The front bay of a pallet robot is closed by a removable panel, 500 a year. Heights are from the ground, widths from the centreline. The opening between the corner covers is 440 mm wide, and the panel covers 43 to 283 mm. Safety scanners look across its face, so from 180 to 208 mm it must stay 38 mm back. Two latches with 6 mm studs enter sockets at ±194 mm, 196 mm up, behind that recess. A 306 mm light strip, 8 mm high, is bonded in the recess at 203 mm; its lead goes through at −138 mm. Two cameras, each 90 mm wide, look out at ±55 mm through a clear pane of 220 x 42 mm bonded inside: the one at −55 mm is level, 250 mm up, and the one at +55 mm is tilted up by 22°, so that its axis crosses the panel's face 247 mm up. Hinge hooks and stiffeners are also bonded on behind.

At 500 a year a large injection mould is hard to repay, while a vacuum-forming tool is simple. ABS forms easily and bonds well to the pane, hooks and stiffeners.

The panel has one section over its whole width of 438 mm, which leaves 1 mm at each side. Two flat faces lie above and below a recess 38 mm deep. The recess's upper and lower walls slope by 3 mm over that depth, so the sheet comes off its tool. A 4 mm sheet thins to about 3.1 mm as it is drawn.

After trimming, the holes are drilled: 7 mm for the two latch studs and for the light's lead. The cameras' opening is routed, 204 x 26 mm with 8 mm corners. It spans both cameras, 200 mm together, and leaves the pane 8 mm all round for glue.

The model, in OpenSCAD:

```openscad
// Front hatch.

$fn = 96;

SLOT_DEPTH = 38;
SLOT_LOW = 172;
SLOT_HIGH = 214;
COVER_TOP = 283;
END_HALF = 219;
HATCH_LOW = 43;
HATCH_R = 3.5;
HATCH_SLOPE = 3;
HATCH_T = 3.1;
LATCH_IN = 25;
LATCH_Z = 196;
LATCH_HOLE = 7;
STRIP_Z = 203;
STRIP_SHORT = 66;
STRIP_NOSE = 15;
CAMERA_Z = 250;
CAMERA_WINDOW = [204, 26];
WINDOW_R = 8;
eps = 0.01;

// The outer face from top to bottom, as [y, z].
function hatch_line(over = 0) = [
    [0, COVER_TOP + over],
    [0, SLOT_HIGH + 1],
    [-SLOT_DEPTH, SLOT_HIGH + 1 - HATCH_SLOPE],
    [-SLOT_DEPTH, SLOT_LOW + HATCH_SLOPE],
    [0, SLOT_LOW],
    [0, HATCH_LOW - over]
];

function strip_lead_x(half) = STRIP_SHORT + STRIP_NOSE - half;

// [diameter, x, z] for the two latches and the light strip's lead.
function hatch_holes(half) = [
    [LATCH_HOLE, LATCH_IN - half, LATCH_Z],
    [LATCH_HOLE, half - LATCH_IN, LATCH_Z],
    [LATCH_HOLE, strip_lead_x(half), STRIP_Z]
];

// Everything behind the outer face, with its bends rounded.
module behind_face(t, r) {
    over = 20;
    back = -2 * SLOT_DEPTH;
    offset(r = -r) offset(delta = r)
        offset(r = r + t) offset(delta = -r - t)
            polygon(concat(hatch_line(over), [
                [back, HATCH_LOW - over],
                [back, COVER_TOP + over]
            ]));
}

// The section of the sheet, bent to the inner radius r.
module folded(t, r) {
    intersection() {
        difference() {
            behind_face(t, r);
            offset(r = -t) behind_face(t, r);
        }
        translate([-SLOT_DEPTH - 2 * t, HATCH_LOW])
            square([SLOT_DEPTH + 3 * t, COVER_TOP - HATCH_LOW]);
    }
}

module hatch(half) {
    difference() {
        rotate([90, 0, 90])
            linear_extrude(height = 2 * half, center = true)
                folded(HATCH_T, HATCH_R);
        for (h = hatch_holes(half))
            translate([h[1], 0, h[2]])
                rotate([90, 0, 0])
                    cylinder(d = h[0], h = 3 * SLOT_DEPTH, center = true);
    }
}

module camera_window() {
    rotate([90, 0, 0])
        translate([0, CAMERA_Z, -eps])
            linear_extrude(height = HATCH_T + 2 * eps)
                offset(r = WINDOW_R)
                    square([CAMERA_WINDOW[0] - 2 * WINDOW_R,
                            CAMERA_WINDOW[1] - 2 * WINDOW_R], center = true);
}

difference() {
    hatch(END_HALF);
    camera_window();
}
```
